- Seal between a steel door and the front rim of an outdoor inverter's wiring bay: IP65, −40 to 60 °C, opened for service.
- Datum (mm): y right from the box's middle, z up.
- Rim opening: y −171 to 181, z 66 to 218, corners R6. Round it the rim is flat.
- Gap between door and rim: 3.8 at the door screws, and an estimated 4.4 where the door bows most.
- Limits on the door's inner face: screw dimples reach y −183.6 on the left, hinge leaves start at y 193.5 on the right, and the door ends at z 235.2.
- Limit on the rim: a protective strip covers the first 0.8 beside the opening's right edge.
- The seal stays on the door when it opens.
- Needed: 50,000 a year.

The gap isn't constant, so the seal must be soft and thick enough to follow it. Closed-cell foam 6 mm thick is squeezed by (6 − 3.8) / 6 = 37% at the screws and still by 27% where the door bows. A 5 mm foam would keep only 12% there.

The ring is die-cut in one piece, because a joint between strips would be a path for water. An adhesive back holds it on the door.

It is 10 mm wide and starts 1 mm outside the opening, which clears the 0.8 mm lip of the edge strip. Its outside is 374 × 174 mm. That leaves 1.6 mm to the screw dimples and 1.5 mm to the hinge leaves; if the foam climbed on either, the door would be held off. The corners follow the opening, R7 inside and R17 outside, so the width stays 10 mm all round.

The part in CadQuery (millimetres):

```python
"""Lower door gasket, drawn flat: x is the datum's y, and y is its z. The face on z = 0 meets the rim."""

import cadquery as cq


def grown(span, by):
    return span[0] - by, span[1] + by, span[2] - by, span[3] + by


BOX_W = 402
BOX_BOTTOM = 46
BOX_TOP = 696
BOX = (-BOX_W / 2, BOX_W / 2, BOX_BOTTOM, BOX_TOP)
SEAM_Z = 236
RIM_W, RIM_TOP_W, RIM_SCREW_SIDE, CROSSBAR_W, OPENING_R = 20, 11.5, 30, 36, 6
UPPER_OPENING = (BOX[0] + RIM_SCREW_SIDE, BOX[1] - RIM_W, SEAM_Z + CROSSBAR_W / 2, BOX_TOP - RIM_TOP_W)
LOWER_OPENING = (*UPPER_OPENING[:2], BOX_BOTTOM + RIM_W, SEAM_Z - CROSSBAR_W / 2)
FOAM_T, FOAM_W, FOAM_MARGIN = 6, 10, 1  # soft foam, squeezed 37% at the screws and 27% where a door bows most


def panel(span, radius):
    left, right, bottom, top = span
    return (
        cq.Workplane("XY")
        .moveTo((left + right) / 2, (bottom + top) / 2)
        .rect(right - left, top - bottom)
        .extrude(FOAM_T)
        .edges("|Z")
        .fillet(radius)
    )


opening = LOWER_OPENING

gasket = panel(grown(opening, FOAM_MARGIN + FOAM_W), OPENING_R + FOAM_MARGIN + FOAM_W).cut(
    panel(grown(opening, FOAM_MARGIN), OPENING_R + FOAM_MARGIN)
)

result = gasket
```
